- The part joins a massage arm to the ball bearing on which the arm wobbles and rocks, up to 600 times a minute.
- Bearing: 6005, 47 mm outside, 12 mm wide. Its inner ring is 32 mm across and sits on a boss with a 30 mm collar, which must run free.
- Arm: a flat steel plate, 4 mm thick, lying against one face of the bearing. It has a 41 mm hole on the bearing's axis and three 4.5 mm holes on a 28 mm radius, 120° apart.
- Screws: M4 x 12, entering through the arm.
- Room: a nut on the arm limits the part to 40 mm radius.
- Load: about 620 N across the axis, from the rollers and the arm's link together.
- Two per massage chair, 3,000 a year.

At 600 strokes a minute, weight on the arm is shaken with every stroke. A ring of 6061 aluminium weighs about 60 g; the same ring in steel would weigh about 180 g.

It is turned, and the bearing seat and the lip behind it are bored in one chucking, so the bearing sits square. The seat is 47 mm across and 12 mm deep. A 2 mm lip with a 40 mm opening holds the outer ring on one side and clears the 32 mm inner ring and the 30 mm collar. On the other side the arm closes the seat: its 41 mm hole overlaps the outer ring by 3 mm, so no retaining ring is needed there.

The outside is 65 mm. That leaves 2.5 mm of metal on each side of the M4 threads and stays well inside the nut's limit. The threads run through the full 14 mm, and the screws engage 8 mm of them, two diameters. A 0.5 mm chamfer leads the bearing in.

The part in build123d (millimetres):

```python
"""Arm hub."""

import math
from functools import cache
from build123d import *

def polar(radius, angle, centre=(0, 0)):
    return centre[0] + radius * math.cos(math.radians(angle)), centre[1] + radius * math.sin(math.radians(angle))


def bore(d, at, way, length):
    """A hole in the part that is being built."""
    add(Solid.make_cylinder(d / 2, length, Plane(at, z_dir=way)), mode=Mode.SUBTRACT)


def turned(*profile):
    """A solid of revolution about z from its (radius, z) outline."""
    with BuildPart(mode=Mode.PRIVATE) as part:
        with BuildSketch(Plane.XZ):
            with BuildLine():
                Polyline(*profile, close=True)
            make_face()
        revolve(axis=Axis.Z)
    return part.part


BEARINGS = {6901: (12, 15.8, 24, 6), 6005: (25, 32, 47, 12)}  # bore, inner ring, outside, width
ARM_FROM = BEARINGS[6005][3] / 2
ARM_SCREWS, ARM_HUB_LIP = [polar(28, a) for a in (0, 120, 240)], 20


@cache
def make_arm_hub():
    r = BEARINGS[6005][2] / 2
    with BuildPart() as part:
        add(turned((ARM_HUB_LIP, -ARM_FROM - 2), (32.5, -ARM_FROM - 2), (32.5, ARM_FROM), (r + 0.5, ARM_FROM), (r, ARM_FROM - 0.5), (r, -ARM_FROM), (ARM_HUB_LIP, -ARM_FROM)))
        for x, y in ARM_SCREWS:
            bore(4, (x, y, ARM_FROM), (0, 0, -1), 2 * ARM_FROM + 2)
    return part.part


result = make_arm_hub()
```
